The mains inlet, power switch and serial socket of a laboratory instrument need a support behind an opening in the plastic cover. The opening is 112 to 114 mm wide and reaches 44 mm above the steel bed. Positions are from its middle, seen from outside, and all three sockets are centred 25 mm above the bed. The C14 inlet is at -32 mm, with a 27 x 31 mm body and screws 36 mm apart. The switch is at 4 mm, 12.7 x 19 mm, and snaps into a 1.5 mm wall. The D-sub is at 37 mm, 19.2 x 10.8 mm, with screws 25 mm apart. M3 threads in the bed lie at -54, -9 and 54 mm, 8.5 mm behind the sockets' mounting face. An M4 earth stud is needed too. Plugs are pushed in with up to 50 N, 1,000 instruments a year.

One bend in laser-cut steel sheet does this job without tooling, and steel gives a sound earth. The switch's catches set the thickness at 1.5 mm.

The upright is 132 mm wide and 49 mm high, so it laps the cover's opening by at least 9 mm at the sides and 5 mm at the top. A 14 mm foot takes the three bed screws. The cut-outs are 0.4 mm larger than the sockets. The lowest edge, under the inlet, is 9.3 mm above the bed and clear of the bend, so the hole isn't pulled out of shape.

The weakest place is beside the inlet's hole, 9.3 mm up, where a 50 N push gives 50 x 15.7 = 785 N mm. Even if only the 16.6 mm of metal behind the inlet's 44 mm flange carries it, the stress is 785 / (16.6 x 1.5^2 / 6) = 126 MPa, which mild steel bears. The earth stud's hole is above the switch, and the paint is left off round it.

CAD program (build123d, mm):

```python
"""Bracket, placed as in the instrument: the bed's top is at z = 37, the opening's middle at y = 60.
The sockets' mounting face is at x = -168 and looks toward -x; positions seen from outside count toward -y."""

from build123d import *

UP = (Align.CENTER, Align.CENTER, Align.MIN)
CUT, FLIP, SIDES = Mode.SUBTRACT, Rot(180, 0, 0), (-1, 1)
BAY_Y = 60
BED_Z = 34
BED_T = 3
FLOOR = BED_Z + BED_T
BRACKET_W, BRACKET_H, BRACKET_FOOT, BRACKET_T = 132, 49, 14, 1.5
BRACKET = Plane((-168, BAY_Y, 62), x_dir=(0, -1, 0), z_dir=(-1, 0, 0))
BRACKET_SCREWS = [(-159.5, BAY_Y + y) for y in (-54, 9, 54)]
INLET_X, INLET, INLET_SCREWS, SWITCH_X, SWITCH, SERIAL_X, SERIAL, SERIAL_SCREWS = -32, (27, 31), 36, 4, (12.7, 19), 37, (19.2, 10.8), 25
BOND = BRACKET.location * Pos(SWITCH_X, 17, -BRACKET_T) * FLIP


def bracket_holes():
    with BuildSketch() as holes:
        for x, size in ((INLET_X, INLET), (SWITCH_X, SWITCH), (SERIAL_X, SERIAL)):  # IEC 60320 C14, rocker, nine-pin D-sub
            with Locations((x, 0)):
                RectangleRounded(size[0] + 0.4, size[1] + 0.4, 0.5)
        with Locations(*[(x + s * pitch / 2, 0) for x, pitch in ((INLET_X, INLET_SCREWS), (SERIAL_X, SERIAL_SCREWS)) for s in SIDES]):
            Circle(1.65)
    return holes.sketch


x, t = BRACKET.origin.X, BRACKET_T
with BuildPart() as bracket:
    with BuildSketch(Plane.XZ.offset(-BAY_Y)) as angle:
        Polygon((x, FLOOR), (x + BRACKET_FOOT, FLOOR), (x + BRACKET_FOOT, FLOOR + t), (x + t, FLOOR + t), (x + t, FLOOR + BRACKET_H), (x, FLOOR + BRACKET_H), align=None)
        fillet(angle.vertices().sort_by_distance((x + t, FLOOR + t))[0], t)
        fillet(angle.vertices().sort_by_distance((x, FLOOR))[0], 2 * t)
    extrude(amount=BRACKET_W / 2, both=True)
    extrude(BRACKET * bracket_holes(), -t, mode=CUT)
    with Locations(*BRACKET_SCREWS):
        Cylinder(1.8, FLOOR + t, align=UP, mode=CUT)
    with Locations(BOND):
        Hole(2, t)

result = bracket.part
```
